Inside a servo motor, something must clamp the outer ring of the front ball bearing against its stop, so that a push on the shaft can't shift the rotor. Take the ring's inner face as zero: the ring is 90 mm across and bears only outside a diameter of 76, a 52 mm shaft collar turns inside it, and the winding begins 9 mm further in. Six M5 screws come through the end shield from outside, on a 116 mm circle, and their tips end 6 mm beyond zero; nobody can reach this side with a tool once the shield is on. Make 1,000 a year.

Because no tool reaches the inside, the part has to be its own nut. It is a flat ring with six M5 threads, and the screws draw it up from outside.

At 6 mm thick it uses the screws' full length, gives 7.5 turns of thread and leaves about 3 mm to the winding. The bore is 80 mm, so the plate presses on the bearing's outer ring from 80 to 90 mm, stays off the seals and clears the turning collar by 14 mm all round. The outside is 132 mm, which leaves 5.5 mm of steel beyond each thread.

A flat ring with holes suits the laser. It is cut from S235, drilled and tapped in a jig, tumbled and zinc-plated against rust.

The model, in CadQuery:

```python
"""Retainer."""

import cadquery as cq

FACE_SCREW_CIRCLE = 116
FRONT_SEAT_LIP_D = 80
RETAINER_D = 132
RETAINER_T = 6

result = (
    cq.Workplane("XY")
    .circle(RETAINER_D / 2)
    .circle(FRONT_SEAT_LIP_D / 2)
    .polarArray(FACE_SCREW_CIRCLE / 2, 30, 360, 6)
    .circle(2.5)  # M5
    .extrude(RETAINER_T)
)
```
